The outer half of a toy robot's left boot carries its running gear, and an inner half closes over it with 2.2 mm tapping screws 14.5 mm ahead and 14 mm below, and 4 mm behind and 15.5 mm below, the ankle axis at the plane between the halves, which is the datum. The floor is 24 mm below; a heel wheel 14 mm across and 18 mm wide turns 18 mm behind and 17 mm below, a 12 mm wide toe roller 25.5 mm ahead at the same height, both on fixed 2 mm axles 27 mm long, while a pawl (21.8 mm behind, 6.7 mm below) and a link (8 mm behind, 5 mm below), each 3 mm wide with a 2.8 mm bore, also pivot here. The 2.5 mm ankle pin ends 20.9 mm out, the shin reaches 18 mm out and swings 8 degrees, the pawl must not flip over, and a toe forced up with 70 N must stop at about 10 degrees; 100,000 a year.

One half should hold everything while the other is closed over it, so this half has all the pivots. The axles are pressed into bores 4.3 mm deep at the wheel and 7.3 mm at the roller, which taper to 1.94 mm and so grip the last 2.9 mm. Pawl and link turn on moulded 2.6 mm pins, and a small post beside the pawl limits its lift.

A blind bore in the ear takes the ankle pin, so nothing shows outside. A rib runs up the wall to the ear and limits its spreading when the boot is pushed sideways. Another, on the front screw's boss, meets the shin's rim when the toe is forced up.

The sole is 1 mm thick and stands 1 mm off the floor, with windows for wheel and roller. ABS, injection moulded with 1.2 mm walls, gives shell, pins and bosses in one shot. A solid block on the instep would be about 4.4 mm thick, and would sink and slow the moulding: it is cored from the parting plane to 1.2 mm walls, and is open to the boot below. All bores lie along the pull. Only the upright bars over the toe lie across it, and a slide forms them.

The part in CadQuery (millimetres):

```python
"""Left boot outer. The origin is on the floor, 24 mm below the ankle axis, at the plane between the halves; x points outward, y backward and z up."""

import math
import cadquery as cq

WALL = 1.2
RIB = 0.95
DRAFT, SKIN_DRAFT, CORE_DRAFT = 0.7, 1.2, 0.6
FAR = 34  # beyond every skin, measured from its parting plane
PLAY = 0.2  # of moulded running fits, on the diameter
GRIP = 0.06  # of press fits, on the diameter
LEAD = 0.5  # chamfer of a bore that closes over a shaft
PILOT_D, BOSS_D = 1.7, 4.4
SPIGOT_D, SPIGOT_H = 3.8, 0.6
ANKLE_Z = 24
LINK_BACK, LINK_DOWN = 8, 5  # the levelling link's pivots from hip and ankle
LINK_T = 3
# Forms are rows of (z, y from, y to, x from, x to, fullness inward, fullness outward), and how the low and high ends close
BOOT = ([(0.6, -33.6, 18, -20.2, 20.6, 2.5, 2.5), (4.5, -35.4, 18.6, -21.2, 21.5, 2.5, 2.5), (10, -36, 18.6, -21.4, 21.7, 2.5, 2.5),
         (29.6, -35.6, 16.5, -20.8, 21.2, 2.5, 2.5)], None, (15.5, "dome"))
HEEL = ([(0.4, -10, 32.4, -19.2, 20.4, 2.4, 2.4), (9, -10, 30, -19.4, 20.8, 2.4, 2.4), (26, -7, 25, -18.1, 20.6, 2.4, 2.4)], None, (3.5, "flat"))  # its sole reaches back past the battery pack on the robot's back
SOLE_Z, SOLE_T, WELT_Z, WELT_H = 1, 1, 4, 0.5
SHIN_OPENING = ([(18.4, -16.7, 17.2, -15.5, 18.2, 2.6, 2.6), (40, -16.9, 17.4, -15.6, 18.3, 2.6, 2.6)], None, None)
ANKLE_D, ANKLE_FACE, ANKLE_CAP_D = 16, 21.4, 9
TOE_BAND, TOE_BAND_H, TOE_BAND_X = [(-40, 9.5), (-22, 9.5), (-22, 22), (-40, 22)], 0.5, 15
TOE_BARS, TOE_BAR_H = [((2.1, 5.3), (12.3, 20.4)), ((8.8, 12.5), (10.7, 19.5))], 1.1
INSTEP, INSTEP_X = [(-22.5, 26.6), (-17.4, 26.6), (-17.4, 34.6), (-20.2, 34.6), (-21.2, 33)], 5.3
INSTEP_CORE = [(-21.6, 25), (-18.6, 25), (-18.6, 33.4), (-19.5, 33.4), (-20.1, 32.5)]  # leaves the block WALL thick, and opens into the boot's room
BOOT_SCREWS = [(-14.5, 10), (4, 8.5)]
EAR_RIB_X, EAR_RIB_Y = 16, -2  # a rib up the boot's wall, which keeps the ear on the ankle pin
ANKLE_STOP = [(-10.8, 18.3), (-12.4, 9.5)]  # a rib on the front screw's boss, which meets the shin's rim when the toe is forced up 10 degrees
WHEEL_D = 14
WHEEL_AT, ROLLER_AT = (18, WHEEL_D / 2), (-25.5, WHEEL_D / 2)  # the ratchet wheel is under the heel, which bears two thirds of the weight
WHEEL_W = 18
ROLLER_W = 12
PAWL_W = 3
PIVOT_D = 2.6
PAWL_POST_D = 3.4
PAWL_REACH = 11
PAWL_WAY = 70
PAWL_BACK, PAWL_LIFT, PAWL_STOP_R, PAWL_STOP_D = 224, 14, 5, 2.2  # its back's direction, and the post that keeps it from flipping over
SHAFT_D = 2
ANKLE_PIN_D = 2.5
AXLE_L = 27
ANKLE_PIN_L = 39


def step_from(point, distance, angle):
    return point[0] + distance * math.cos(math.radians(angle)), point[1] + distance * math.sin(math.radians(angle))


PAWL_AT = step_from(WHEEL_AT, PAWL_REACH, PAWL_WAY)
PAWL_HUB_R = PIVOT_D / 2 + 1.2
PAWL_STOP_AT = step_from(step_from(PAWL_AT, PAWL_STOP_R, PAWL_BACK - PAWL_LIFT), PAWL_HUB_R - 0.3 + PAWL_STOP_D / 2, PAWL_BACK - PAWL_LIFT - 90)


def section(row, slope, tilt, base):
    """The outer half of a superellipse at one height. For draft, its flanks lean in from the parting by slope and its plane by tilt."""
    z, y0, y1, _, x1, _, power = row
    middle, half, high = (y0 + y1) / 2, (y1 - y0) / 2, x1 - base
    lean = min(slope * high, 0.6 * half)
    fine = []
    for k in range(401):
        t = k * math.pi / 400
        r = abs(math.sin(t)) ** (2 / power) if 0 < k < 400 else 0
        y = middle + (half - lean * r) * math.copysign(abs(math.cos(t)) ** (2 / power), math.cos(t))
        fine.append(cq.Vector(base + high * r, y, z + tilt * high * r))
    run = [0]
    for p, q in zip(fine, fine[1:]):
        run.append(run[-1] + (q - p).Length)
    points = [fine[0]]
    for k in range(1, 12):
        s = run[-1] * k / 12
        i = sum(r <= s for r in run) - 1
        points.append(fine[i] + (fine[i + 1] - fine[i]) * ((s - run[i]) / (run[i + 1] - run[i])))
    points.append(fine[-1])
    ways = [cq.Vector(way * high, -lean, way * tilt * high).normalized() * (run[-1] / 12) for way in (1, -1)]
    return cq.Wire.assembleEdges([
        cq.Edge.makeSpline(points, tangents=ways, parameters=list(range(13)), scale=False),
        cq.Edge.makeLine(cq.Vector(base, y0, z), cq.Vector(base, y1, z)),
    ])


def closing(row, depth, how):
    """Rows that close an end over depth, as a dome or flat with an edge of that radius."""
    a, b0, b1, c0, c1, *fullness = row
    middle, rows = (b0 + b1) / 2, []
    for f in (0.14, 0.22, 0.3, 0.4, 0.5, 0.6, 0.7, 0.8, 0.87, 0.93, 0.97, 0.99, 1):
        k, edge = (f, 0) if how == "dome" else (1, abs(depth) * (1 - f))
        rows.append((a + depth * (1 - math.sqrt(1 - f * f)), middle + (b0 - middle) * k + edge, middle + (b1 - middle) * k - edge, c0 * k + edge, c1 * k - edge, *fullness))
    return rows


def evenly(rows):
    """Rows at even steps, on curves that pass through the given ones without overshoot."""
    steps = [math.hypot(q[0] - p[0], max(abs(v - u) for u, v in zip(p[1:5], q[1:5]))) for p, q in zip(rows, rows[1:])]
    rates = [[(v - u) / h for u, v in zip(p, q)] for p, q, h in zip(rows, rows[1:], steps)]
    slopes = [rates[0], *([2 * u * v / (u + v) if u * v > 0 else 0 for u, v in zip(p, q)] for p, q in zip(rates, rates[1:])), rates[-1]]
    out, count = [], min(max(round(sum(steps) / 2.5), 14), 32)
    for i in range(count):
        s, k = i * sum(steps) / (count - 1), 0
        while k < len(steps) - 1 and s > steps[k]:
            s, k = s - steps[k], k + 1
        t, h = s / steps[k], steps[k]
        out.append([(1 + 2 * t) * (1 - t) ** 2 * p + t * (1 - t) ** 2 * h * u + t * t * (3 - 2 * t) * q + t * t * (t - 1) * h * v for p, q, u, v in zip(rows[k], rows[k + 1], slopes[k], slopes[k + 1])])
    return out


def slope_at(rows, k, i):
    p, q = rows[max(k - 1, 0)], rows[min(k + 1, len(rows) - 1)]
    return (q[i] - p[i]) / (q[0] - p[0])


def body(form, inset=0, past=0):
    """The lofted outer half of a form, less inset all round. A room runs past the parting and past open ends."""
    given, start, end = form
    rows = [(r[0], *(r[i] + inset * math.hypot(1, slope_at(given, k, i)) * (1 if i % 2 else -1) for i in range(1, 5)), *r[5:]) for k, r in enumerate(given)]
    for way, how in ((1, start), (-1, end)):
        first, *rest = rows[::way]
        first = (first[0] + way * (inset if how else -past), *first[1:])
        rows = ((closing(first, way * max(how[0] - inset, 1), how[1]) if how else [first]) + rest)[::way]
    rows = evenly(rows)
    draft = math.tan(math.radians(SKIN_DRAFT))
    sections = []
    for k, row in enumerate(rows):
        steep = min(math.hypot(1, max(abs(slope_at(rows, k, i)) for i in (1, 2))), 4)
        sections.append(section(row, draft * steep, draft * (1 - 2 * k / (len(rows) - 1)), -past))
    return cq.Workplane(obj=cq.Solid.makeLoft(sections))


def room(form, inset=WALL):
    return body(form, inset, 0.6)


def both_sides(half):
    """A whole outline from the half of it that lies at +x."""
    return [*half, *[(-p[0], *p[1:]) for p in half[::-1]]]


def rect(a0, a1, b0, b1):
    return [(a0, b0), (a1, b0), (a1, b1), (a0, b1)]


def grown(outline, by):
    """An outline whose sides are moved outward."""
    turn = math.copysign(1, sum(p[0] * q[1] - p[1] * q[0] for p, q in zip(outline, outline[1:] + outline[:1])))

    def normal(p, q):
        return turn * (q[1] - p[1]) / math.dist(p, q), turn * (p[0] - q[0]) / math.dist(p, q)

    out = []
    for o, p, q in zip(outline[-1:] + outline[:-1], outline, outline[1:] + outline[:1]):
        m, n = normal(o, p), normal(p, q)
        k = by / (1 + m[0] * n[0] + m[1] * n[1])
        out.append((p[0] + k * (m[0] + n[0]), p[1] + k * (m[1] + n[1])))
    return out


def strip(p, q, width):
    """The outline of a bar from p to q."""
    way = math.degrees(math.atan2(q[1] - p[1], q[0] - p[0]))
    return [step_from(p, width / 2, way - 90), step_from(q, width / 2, way - 90), step_from(q, width / 2, way + 90), step_from(p, width / 2, way + 90)]


def contour(pull, outline, level, radius):
    """An outline in (y, z) for a pull along x, or in (x, z) for one along y."""
    spots = [cq.Vector(level, a, b) if pull == "x" else cq.Vector(a, level, b) for a, b in outline]
    if not radius:
        return cq.Wire.makePolygon(spots, close=True)
    corners = []
    for o, p, q in zip(spots[-1:] + spots[:-1], spots, spots[1:] + spots[:1]):
        u, v = (o - p).normalized(), (q - p).normalized()
        half = u.getAngle(v) / 2
        leg = min(radius / math.tan(half), 0.45 * (o - p).Length, 0.45 * (q - p).Length)
        corners.append((p + u * leg, p + (u + v).normalized() * (leg * (1 - math.sin(half)) / math.cos(half)), p + v * leg))
    edges = []
    for c, d in zip(corners, corners[1:] + corners[:1]):
        edges += [cq.Edge.makeThreePointArc(*c), cq.Edge.makeLine(c[2], d[0])]
    return cq.Wire.assembleEdges(edges)


def prism(pull, outline, start, end, draft=DRAFT, radius=0, true_at=None):
    """An extrusion along the pull that narrows from start to end by draft, or widens if this is negative."""
    taper = math.tan(math.radians(draft)) * math.copysign(1, end - start)
    true_at = start if true_at is None else true_at
    wires = [contour(pull, grown(outline, (true_at - level) * taper), level, radius) for level in (start, end)]
    return cq.Workplane(obj=cq.Solid.makeLoft(wires, True))


def post(at, d, start, end, draft):
    """A round post or core pin along x, d across at start."""
    base = cq.Plane(origin=(start, *at), xDir=(0, 0.6, 0.8), normal=(end - start, 0, 0))
    long = abs(end - start)
    cone = cq.Solid.makeCone(d / 2, d / 2 - long * math.tan(math.radians(draft)), long)
    return cq.Workplane(obj=cone.moved(cq.Location(base)))


def turned(at, profile):
    """A solid of revolution about an axis along x through at; the profile is (along, radius)."""
    plane = cq.Plane(origin=(0, *at), xDir=(1, 0, 0), normal=(0, -0.8, 0.6))
    spots = [(profile[0][0], 0), *profile, (profile[-1][0], 0)]
    return cq.Workplane(plane).polyline(spots).close().revolve(360, (0, 0, 0), (1, 0, 0))


def bore(at, d, mouth, end, lead=LEAD, draft=0):
    """A hole along x with a lead-in at its mouth; it is d across at its end."""
    r = d / 2 + (end - mouth - lead) * math.tan(math.radians(draft))
    return turned(at, [(mouth - 0.1, r + lead + 0.1), (mouth + lead, r), (end, d / 2)])


def relief(form, height, outline, reach=FAR):
    """A panel that stands out from a form's skin."""
    return body(form, -height).intersect(prism("x", outline, 0, reach))


def behind(form, height, outline, reach=FAR):
    """The room behind a panel, which keeps the wall even."""
    return room(form, WALL - height).intersect(prism("x", grown(outline, -WALL), -1, reach - WALL, true_at=0))


def pilot_boss(at):
    return post(at, BOSS_D, -1, FAR, -0.6)


def pilot_hole(at, depth):
    return turned(at, [(-2, PILOT_D / 2 + 0.6), (0.4 - SPIGOT_H, PILOT_D / 2 + 0.03), (depth, PILOT_D / 2 + 0.02 - depth * math.tan(math.radians(CORE_DRAFT)))])


def spigot(at):
    """The end of a pilot boss, which locates in the other half."""
    return post(at, SPIGOT_D, 0.5, -SPIGOT_H, 3)


def rib(p, q, start=-1, thick=RIB):
    """A rib from near the parting to the wall."""
    return prism("x", strip(p, q, thick), start, FAR, -0.55)


def ground(z):
    return prism("x", rect(-60, 60, -20, z), -2, FAR, -0.6, true_at=0)


def together(parts):
    """Several solids on one stack, to be joined or cut at once."""
    return cq.Workplane().newObject([shape for part in parts for shape in part.vals()])


ANKLE_AT, LINK_FOOT_AT = (0, ANKLE_Z), (LINK_BACK, ANKLE_Z - LINK_DOWN)
ANKLE_PIN_X = (SHIN_OPENING[0][0][3] + SHIN_OPENING[0][0][4]) / 2
AXLES = [(WHEEL_AT, WHEEL_W), (ROLLER_AT, ROLLER_W)]
PIVOTS = [(PAWL_AT, PAWL_W), (LINK_FOOT_AT, LINK_T)]

wheel_windows = [prism("x", rect(y - 6.2, y + 6.2, -3, SOLE_Z + WALL + 1), -1, wide / 2 + 0.5, 0.6) for (y, z), wide in AXLES]
shin_opening = body(SHIN_OPENING, 0, 0.8)

ear = [(12, ANKLE_D / 2 + 0.2), (ANKLE_FACE - 0.8, ANKLE_D / 2), (ANKLE_FACE - 0.1, ANKLE_D / 2 - 0.8), (ANKLE_FACE, ANKLE_CAP_D / 2 + 0.3), (ANKLE_FACE + 0.5, ANKLE_CAP_D / 2), (ANKLE_FACE + 0.7, 0.8)]
shell = (
    body(BOOT)
    .union(body(HEEL))
    .union(together([relief(form, WELT_H, rect(-45, 35, -2, WELT_Z + lift)) for form, lift in ((BOOT, 0), (HEEL, 1.5))]))
    .union(relief(BOOT, TOE_BAND_H, TOE_BAND, TOE_BAND_X))
    .union(together([body(BOOT, -TOE_BAR_H).intersect(prism("y", rect(*x, *z), -24, -40, 3, 0.5, -34)) for x, z in TOE_BARS]))
    .union(together([turned(ANKLE_AT, ear), prism("x", INSTEP, 0, INSTEP_X, 2, 0.7)]))
    .cut(ground(SOLE_Z))
)

stay = prism("x", both_sides([(ANKLE_D / 2, ANKLE_Z - ANKLE_D / 2), (ANKLE_PIN_D / 2 + 1, ANKLE_Z + ANKLE_PIN_D / 2 + 1.4)]), 10, FAR, -1, 1.5)
hollow = (
    room(BOOT)
    .union(together([room(HEEL), shin_opening, behind(BOOT, TOE_BAND_H, TOE_BAND, TOE_BAND_X)]))
    .union(prism("x", INSTEP_CORE, -1, INSTEP_X - WALL, 2, true_at=0))
    .union(post(ANKLE_AT, ANKLE_D - 2 * WALL + 0.2, 11, ANKLE_FACE - WALL, 1).cut(stay))  # the ear is cored but for the stay of its pin
    .cut(ground(SOLE_Z + SOLE_T))
    .cut(together([pilot_boss(at) for at in BOOT_SCREWS]))
    .cut(together([post(at, PAWL_POST_D if at == PAWL_AT else BOSS_D + 0.3, wide / 2 + PLAY, FAR, -1) for at, wide in AXLES + PIVOTS]))
    .cut(rib(LINK_FOOT_AT, BOOT_SCREWS[1], 3))  # stays the link's pivot
    .cut(rib((EAR_RIB_Y, 0), (EAR_RIB_Y, ANKLE_Z), EAR_RIB_X).cut(shin_opening))
    .cut(rib(*ANKLE_STOP, thick=WALL))
    .cut(post(PAWL_STOP_AT, PAWL_STOP_D - 0.04, -0.7, FAR, -1))
)

result = (
    shell.cut(hollow)
    .union(together([spigot(at) for at in BOOT_SCREWS]))
    .union(together([turned(at, [(-wide / 2 - 2.4, PIVOT_D / 2 - 0.3), (-wide / 2 - 2, PIVOT_D / 2), (wide, PIVOT_D / 2)]) for at, wide in PIVOTS]))
    .cut(together([pilot_hole(at, 18) for at in BOOT_SCREWS]))
    .cut(together([bore(at, SHAFT_D - GRIP, wide / 2 + PLAY, AXLE_L / 2, LEAD, CORE_DRAFT) for at, wide in AXLES]))  # the axles are pressed into the outer half
    .cut(together([bore(ANKLE_AT, ANKLE_PIN_D + 0.1, SHIN_OPENING[0][0][4] - 0.2, ANKLE_PIN_X + ANKLE_PIN_L / 2 + 0.1), *wheel_windows]))
)
```
